A push-in air port is closed by this part, which keeps the gripping ring in and guides the release sleeve. Datum: the top face of the brass body, z = 0.

- Body: a seat of 11.3 mm diameter down to z = -0.8, then a pocket of 10.482 to 10.500 mm.
- Gripping ring: its top lies at z = -4.85 and needs 0.2 mm to rise.
- Release sleeve: an 8.2 mm stem slides through. Its spring hooks, 8.95 mm across, must be caught at z = -2.8 and be free to go 1 mm lower.
- The sleeve's button must stop when its underside reaches z = 1.8.
- A nut with a 12.9 mm opening passes over from above.
- An 80 N tube pull must not lift the part; nothing may need to cure.

40,000 a year.

With no time for curing, the part is held by a press fit. It is turned from brass bar and nickel plated.

Three barbs circle the barrel, each a 0.4 mm ramp up to a land. The lower two have square backs against pulling out; the top one runs into the flange. Once plated, their crests measure 10.515 to 10.533 mm, 0.015 to 0.051 mm over the pocket. The estimated hold of 155 N is about twice the pull, and is to be tested.

An 11.1 mm flange lands on the seat and fixes the depth, so the barrel ends at z = -4.65 and leaves the gripping ring its 0.2 mm. Above the flange, a 9.6 mm neck rises to z = 1.8, where the button stops.

The upper bore is 8.35 mm, 0.15 mm over the stem. At z = -2.8 it steps out to 9.1 mm, and the hooks catch on that step. Beside them the wall is only 0.56 mm between barbs, the part's thinnest place.

The model, in OpenSCAD:

```openscad
// Raised collar.

$fn = 96;

SEAT_DEPTH = 0.8;
MOUTH_CHAMFER = 0.2;
POCKET_D = 10.5;
FLANGE_D = 11.1;
FLANGE_TOP = 0.3;
NECK_EDGE = 0.3;
COLLAR_DEPTH = 4.65;   // leaves the claw ring's rim room to rise as it rolls
CATCH_DEPTH = 2.8;     // the step that holds the sleeve
BARB_PRESS = 0.015;    // least interference on the diameter (at most 0.051, both once plated)
BARB_RISE = 0.15;      // height of a barb
BARBS = 3;
BARB_LAND = 0.5;
BARB_RAMP = 0.4;
BARB_GAP = 0.4;
SLEEVE_PLAY = 0.15;
HOOK = 0.3;

// M14
flange_r = 0.3;
neck_d = 9.6;
collar_h = 1.8;
stem_d = 8.2;

// The collar's barrel, from its inner end up to the flange: each barb is a ramp, a land and a square back, but the top land runs into the flange.
function barb_outline() =
    let (crest = (POCKET_D + BARB_PRESS) / 2, root = crest - BARB_RISE)
    concat(
        [for (k = [0 : BARBS - 1])
            let (z = -COLLAR_DEPTH + k * (BARB_RAMP + BARB_LAND + BARB_GAP))
            each concat(
                [[root, z], [crest, z + BARB_RAMP]],
                k < BARBS - 1
                    ? [[crest, z + BARB_RAMP + BARB_LAND], [root, z + BARB_RAMP + BARB_LAND]]
                    : [])],
        [[crest, -SEAT_DEPTH]]);

// The collar's inside, from its mouth down: the guide, the catch, room for the sleeve's hooks.
function collar_bore() =
    let (guide = (stem_d + SLEEVE_PLAY) / 2, room = guide + HOOK + SLEEVE_PLAY / 2)
    [[guide + MOUTH_CHAMFER, collar_h], [guide, collar_h - MOUTH_CHAMFER],
     [guide, -CATCH_DEPTH], [room, -CATCH_DEPTH], [room, -COLLAR_DEPTH]];

// An outer top corner, rounded to radius r.
function rounded(corner, r) =
    [for (i = [0 : $fn / 4])
        let (a = i * 360 / $fn)
        corner + r * [cos(a) - 1, sin(a) - 1]];

rotate_extrude()
    polygon(concat(
        barb_outline(),
        [[FLANGE_D / 2, -SEAT_DEPTH]],
        rounded([FLANGE_D / 2, FLANGE_TOP], flange_r),
        [[neck_d / 2, FLANGE_TOP]],
        rounded([neck_d / 2, collar_h], NECK_EDGE),
        collar_bore()));
```
